In a two-stage gearbox this part collects torque from three planets and passes it to the next stage's sun. Distances run forward from its rear end.

- Two bearings, 55 bore, 9 wide: at 0 to 9 and 23 to 32, inner rings pressed towards each other.
- Planets 23.6 across, centred at 16 on a 22.36 radius. With washers each pack is 10.62 wide and enters from the side.
- Planet pins 6.02 x 27, pressed in from the rear and removable.
- Driving sun, 23.6 across, entering from the rear and reaching 22.
- Next sun: 12.025 shank, 14 long, pressed in from the front, mouth at 39. A hard straight knurl on the 4 nearest the mouth cuts into the socket. From 35.5 on, a ring of 22 bore turns around this end.

It transmits 11.3 N m, with 168 N on each pin and 541 N thrust either way; a stop triples these. It turns at 750 rpm, at most 1,500. 1,500 a year.

It is one piece of 42CrMo4, turned from bar, with ground 55.01 journals. Between them a 59 cage gives each inner ring a 2 mm shoulder.

Three windows, 30 wide and 10.8 high, take the planets with 3.2 at each side and 0.09 beyond each washer. The posts left between them run from radius 17.3 to the rim and join the two cheeks.

The pin holes are reamed 6 from the rear in one pass through both cheeks, so they line up. A 3 mm hole continues behind each: grease leaves through it, and a punch drives the pin out.

The 26 throat clears the driving sun all round and ends 0.7 beyond its tip. In front, a 20 boss turns inside the 22 ring with 1 clearance and leaves a 4 wall around the 12 socket. An 8 hole behind the socket vents it during pressing.

The model, in OpenSCAD:

```openscad
// First carrier. z runs forward from the gearbox's motor face, so the part's rear end lies at z = 63.

$fn = 96;

LONG_HEIGHT = 162.5;
EDGE = 0.3;     // broken edges
LEAD_IN = 0.5;  // chamfers of seats and spigots
LIGHT_PRESS = 0.01;
MODULE = 0.6;
HELIX = 15;
PLANETS = 3;
FIRST_SUN_TEETH = 36;
FIRST_PLANET_TEETH = 36;
FIRST_FACE = 9;
OVERHANG = 0.5;  // suns and rings are this much wider than their planets at each end
TRANSVERSE_MODULE = MODULE / cos(HELIX);
FIRST_ORBIT = TRANSVERSE_MODULE * (FIRST_SUN_TEETH + FIRST_PLANET_TEETH) / 2;
FIRST_PIN_D = 6;
FIRST_PIN_L = 27;
PIN_SUNK = 0.2;
KNOCK_OUT_D = 3;    // behind each pin: grease escapes through it, and a punch drives the pin out
WINDOW_ROOM = 0.9;  // at each face of a planet
WINDOW_R = 4.5;     // corner radius
REAR_BEARING = [55, 72, 9, 4.5, 26];  // angular contact 71811 at 25 degrees, one on each journal: bore, outside, width, ball, number of balls
MESH_Z = -42.5;  // middle of the next stage's planets, from the gearbox's output face at LONG_HEIGHT
FIRST_MESH_Z = 79;
FIRST_CAGE_D = 59;
FIRST_CAGE_L = 14;
FIRST_WINDOW_W = 30;
FIRST_WINDOW_FLOOR = 6;
FIRST_THROAT_D = 26;
FIRST_CAGE_Z = FIRST_MESH_Z - FIRST_CAGE_L / 2;
FIRST_CAGE_TOP = FIRST_MESH_Z + FIRST_CAGE_L / 2;
FIRST_END = FIRST_CAGE_Z - REAR_BEARING[2];
FIRST_JOURNAL_TOP = FIRST_CAGE_TOP + REAR_BEARING[2];
SHANK_D = 12;
SOCKET_DEPTH = 14;
SOCKET_BOSS_D = 20;
VENT_D = 8;  // the vent lets the air out as the shank is pressed in, and the shank then plugs it
SUN_REACH = 18;
SUN_NOSE = 1;    // the teeth's chamfered ends find the mesh
SUN_ROOM = 0.7;  // the tip runs free, so the sun shares the load among its planets
FIRST_CARRIER_TOP = LONG_HEIGHT + MESH_Z - SUN_REACH;
eps = 0.01;

// A bearing's seat on a shaft, k5.
function journal_d(size) = size[0] + LIGHT_PRESS;

// Where a carrier's throat ends, over its sun.
function sun_room(z, face) = z + face / 2 + OVERHANG + SUN_NOSE + SUN_ROOM;

// Rounded window, cut outwards from its floor.
module window(z, face, width, floor_x) {
    translate([floor_x, 0, z])
        rotate([90, 0, 90])
            linear_extrude(FIRST_CAGE_D / 2)
                offset(r = WINDOW_R)
                    square([width - 2 * WINDOW_R, face + 2 * WINDOW_ROOM - 2 * WINDOW_R], center = true);
}

// Blind hole upwards from z = 0, with a broken edge at its mouth.
module pin_hole(d, length) {
    translate([0, 0, -eps]) {
        cylinder(d = d, h = length + PIN_SUNK + eps);
        cylinder(d1 = d + 2 * (EDGE + eps), d2 = d, h = EDGE + eps);
    }
}

module first_carrier_outline() {
    journal = journal_d(REAR_BEARING) / 2;
    boss = SOCKET_BOSS_D / 2;
    cage = FIRST_CAGE_D / 2;
    throat = FIRST_THROAT_D / 2;
    vent = VENT_D / 2;
    shank = SHANK_D / 2;
    room = sun_room(FIRST_MESH_Z, FIRST_FACE);
    socket_floor = FIRST_CARRIER_TOP - SOCKET_DEPTH;

    polygon([
        // outside, from top to bottom
        [boss - LEAD_IN, FIRST_CARRIER_TOP],
        [boss, FIRST_CARRIER_TOP - LEAD_IN],
        [boss, FIRST_JOURNAL_TOP],
        [journal - LEAD_IN, FIRST_JOURNAL_TOP],
        [journal, FIRST_JOURNAL_TOP - LEAD_IN],
        [journal, FIRST_CAGE_TOP],
        [cage, FIRST_CAGE_TOP],
        [cage, FIRST_CAGE_Z],
        [journal, FIRST_CAGE_Z],
        [journal, FIRST_END + LEAD_IN],
        [journal - LEAD_IN, FIRST_END],
        // inside, from bottom to top
        [throat + LEAD_IN, FIRST_END],
        [throat, FIRST_END + LEAD_IN],
        [throat, room],
        [vent, room],
        [vent, socket_floor],
        [shank, socket_floor],
        [shank, FIRST_CARRIER_TOP - LEAD_IN],
        [shank + LEAD_IN, FIRST_CARRIER_TOP]
    ]);
}

difference() {
    rotate_extrude() first_carrier_outline();

    for (k = [0 : PLANETS - 1])
        rotate([0, 0, 360 * k / PLANETS]) {
            translate([FIRST_ORBIT, 0, FIRST_END]) {
                pin_hole(FIRST_PIN_D, FIRST_PIN_L);
                translate([0, 0, -eps])
                    cylinder(d = KNOCK_OUT_D, h = FIRST_JOURNAL_TOP - FIRST_END + 2 * eps);
            }
            window(FIRST_MESH_Z, FIRST_FACE, FIRST_WINDOW_W, FIRST_WINDOW_FLOOR);
        }
}
```
